- Holds a depth camera behind a window in a floor scrubber's plastic hull.
- Datum: the chassis plate's top at its front edge, on the centre line; y to the rear.
- Chassis: two M4 threads at x ±40, y 10.
- Camera: 90 × 25 × 25 mm, 72 g. Its back is at y −44, its axis 27 mm up. Two M3 threads in the back, 45 mm apart; the cable leaves in the middle.
- The window's height varies by 2 mm either way from hull to hull.
- Fitting: with the camera on, it is lowered 36 mm behind its place, then pushed forward. Two upright cheeks, together 29 mm wide, start at y 45 on the centre line. Other units' feet start at x ±51, y 44.
- Dry, some vibration. 400 a year.

The camera hangs 44 mm ahead of the chassis and weighs next to nothing, so one folded angle will do: 3 mm 5052, laser cut, bent once at a 3 mm inside radius and anodised. Under the camera's 0.7 N it sags by a few thousandths of a millimetre, which keeps the picture steady.

The upright has two vertical slots 45 mm apart that let the camera move 3 mm up or down, more than the hull's 2 mm. A 12 mm hole between them passes the cable.

The way in shapes the foot. It ends at y 18, so during fitting it reaches back to y 54, past the front of the cheeks. A notch 36 mm wide and 12 mm deep in its rear edge lets them in with 3 mm to spare. The bracket's width of 98 mm passes between the neighbouring feet and still leaves metal outside the two 4.5 mm screw holes.

The part in FreeCAD (millimetres):

```python
"""Depth camera bracket. z = 0 is the chassis plate's top, and y = 0 lies 272 behind that plate's front edge; DEPTH_CAMERA_Z and CHASSIS_Z count from the floor."""

import math

import FreeCAD as App
import Part
from FreeCAD import Vector

SIDES = (1, -1)  # left, right; the nose points to -y
CLEAR = {3: 3.4, 4: 4.5, 5: 5.5, 6: 6.6, 8: 9, 10: 11}
DEPTH_CAMERA, DEPTH_CAMERA_Z, DEPTH_CAMERA_Y = (90, 25, 25), 241, -341
PLATE = 4
HEAVY_PLATE = 8
CHASSIS_Z = 206  # its underside
CHASSIS_TOP = CHASSIS_Z + HEAVY_PLATE
CLEVIS = 21
DEPTH_FOOT, DEPTH_SHEET, DEPTH_SET = (40, -262), 3, 3  # slots let the depth camera be set this far up or down in its window


def strip(x, end, back, top, thick):
    """The section of a folded strip, bent at a radius of one thickness."""
    bend = 2 * thick  # the bend's centre lies this far from both outer faces

    def on_bend(radius):
        reach = radius * math.sqrt(0.5)
        return Vector(x, back + bend - reach, bend - reach)

    points = [
        Vector(x, back + bend, thick),
        Vector(x, end, thick),
        Vector(x, end, 0),
        Vector(x, back + bend, 0),
        Vector(x, back, bend),
        Vector(x, back, top),
        Vector(x, back + thick, top),
        Vector(x, back + thick, bend),
    ]
    edges = [
        Part.LineSegment(points[0], points[1]).toShape(),
        Part.LineSegment(points[1], points[2]).toShape(),
        Part.LineSegment(points[2], points[3]).toShape(),
        Part.Arc(points[3], on_bend(2 * thick), points[4]).toShape(),
        Part.LineSegment(points[4], points[5]).toShape(),
        Part.LineSegment(points[5], points[6]).toShape(),
        Part.LineSegment(points[6], points[7]).toShape(),
        Part.Arc(points[7], on_bend(thick), points[0]).toShape(),
    ]
    return Part.Face(Part.Wire(edges))


def slot(centre, span, width, depth):
    """An upright slot that runs along y from its centre."""
    r, h = width / 2, span / 2
    a, b = centre + Vector(r, 0, -h), centre + Vector(r, 0, h)
    c, d = centre + Vector(-r, 0, h), centre + Vector(-r, 0, -h)
    outline = Part.Wire([
        Part.LineSegment(a, b).toShape(),
        Part.Arc(b, centre + Vector(0, 0, h + r), c).toShape(),
        Part.LineSegment(c, d).toShape(),
        Part.Arc(d, centre + Vector(0, 0, -h - r), a).toShape(),
    ])
    return Part.Face(outline).extrude(Vector(0, depth, 0))


def ears(centre, span, along=(1, 0)):
    return [(centre[0] + side * along[0] * span / 2, centre[1] + side * along[1] * span / 2) for side in SIDES]


DEPTH_FEET = ears((0, DEPTH_FOOT[1]), 2 * DEPTH_FOOT[0])

back, thick = DEPTH_CAMERA_Y + DEPTH_CAMERA[2], DEPTH_SHEET
camera_z = DEPTH_CAMERA_Z - CHASSIS_TOP
half_width = DEPTH_FOOT[0] + 9
section = strip(-half_width, DEPTH_FOOT[1] + 8, back, camera_z + 12, thick)
part = section.extrude(Vector(2 * half_width, 0, 0))

cuts = [Part.makeCylinder(CLEAR[4] / 2, 20, Vector(x, y, -10)) for x, y in DEPTH_FEET]

# passes the two upright cheeks on its way in
notch_width = CLEVIS + 2 * PLATE + 7
notch = Part.makeBox(notch_width, 24, thick, Vector(-notch_width / 2, DEPTH_FOOT[1] + 8 - 12, 0))
cuts.append(notch.makeFillet(3, [e for e in notch.Edges if e.BoundBox.ZLength > thick / 2]))

for side in SIDES:
    cuts.append(slot(Vector(side * 22.5, back - 10, camera_z), 2 * DEPTH_SET, CLEAR[3], 20))
cuts.append(Part.makeCylinder(6, 20, Vector(0, back - 10, camera_z), Vector(0, 1, 0)))

for tool in cuts:
    part = part.cut(tool)

result = part.removeSplitter()
Part.show(result)
```
